Beside the drawer of a painted chest the front wall is missing, and this part fills the corner there and backs a flat pilaster, 60 mm wide, which it must also hold at mid-height. Taking the pilaster's back as the front plane and the end's outer face as the side datum, the end is 20 mm thick with its front edge 10 mm behind the front plane, the drawer's side runs 61 mm in, a guide strip starts 20 mm back, and the opening is 175 mm high between level-grained boards that may close it by 1.9 mm in dry air. The drawer can press outward with 165 N, and 120 blocks are needed a year, for either side. The pilaster stands on the chest's foot and is glued to the block and to the rail under the opening, which is level-grained, 26 mm high and rests on the same foot. At the opening's mid-height there are pilots for a 4 mm screw in the end's front edge, 10 mm from the side datum, and for a 3 mm screw in the pilaster's back, 48.5 mm from it.

The opening shrinks in height, but a block with upright grain does not. The pilaster keeps it from sinking, so all 1.9 mm of movement comes from above, and the rail's own shrinkage adds 0.3 mm. The board above thus comes down 2.2 mm. A block 173 mm high, set at mid-height, would have only 1 mm above it and jam by 1.2 mm. This one is 170 mm high, which leaves 2.5 mm at each end, and still 0.3 mm above it in dry air. One screw at mid-height holds it to the end, which sinks about 1.2 mm there. A round 4.5 mm hole would give the 4 mm screw only 0.25 mm. The screw therefore has an upright slot, 4.5 x 8 mm, countersunk along its length, where its head can slide 1.75 mm either way.

It is routed from pine, 60 mm wide and 20 mm thick, which leaves the drawer 1 mm. A 20 x 10 mm rebate laps the end's front edge. Its shoulder bears on the end's inner face and takes the drawer's 165 N, so the screw does not have to.

The screw's slot is countersunk in the front, where the pilaster covers it. A 3.4 mm hole, 11.5 mm from the inner edge, lets a second screw hold the pilaster from behind. Both are centred at mid-height, so one block serves either side.

The part in CadQuery (millimetres):

```python
"""Corner block. Backs the pilaster beside the drawer. Its grain is upright, so one screw holds it to the end.

It lies on its front face: z = 0 is the pilaster's back. x runs from the edge beside the drawer to the end's outer face
at x = 60, and y runs along the height, from the middle.
"""

import cadquery as cq

X_OUT = 560
WALL = 20
HALF = WALL / 2  # depth of the rebate
X_IN = X_OUT - WALL
SILL = 126
HEAD = 301
SCREW_HOLE = 4.5
SCREW_SLOT = 8  # upright, so that the screw can sink with the end
CORNER_X = X_OUT - HALF
SINK_D = 8.4
PILASTER_W = 60
REED_X = 18.5
X_FIELD, X_PILASTER = X_OUT - PILASTER_W, X_OUT - PILASTER_W / 2
FIX_HOLE = 3.4
FIX_X = X_PILASTER - REED_X

height = HEAD - SILL - 5  # the board above comes down 2.2 mm in dry air
block = (
    cq.Workplane("XZ")
    .polyline(
        [
            (0, 0),
            (X_OUT - X_FIELD, 0),
            (X_OUT - X_FIELD, HALF),
            (X_IN - X_FIELD, HALF),
            (X_IN - X_FIELD, WALL),
            (0, WALL),
        ]
    )
    .close()
    .extrude(height / 2, both=True)
    .faces(">Z")
    .workplane(origin=(FIX_X - X_FIELD, 0, WALL))
    .hole(FIX_HOLE)
    .faces("<Z")
    .workplane(origin=(CORNER_X - X_FIELD, 0, 0))
    .slot2D(SCREW_SLOT, SCREW_HOLE, 90)
    .cutThruAll()
    .faces("<Z")
    .edges("%CIRCLE")
    .edges(">X")
    .chamfer((SINK_D - SCREW_HOLE) / 2)  # countersinks the slot all round
)

result = block
```
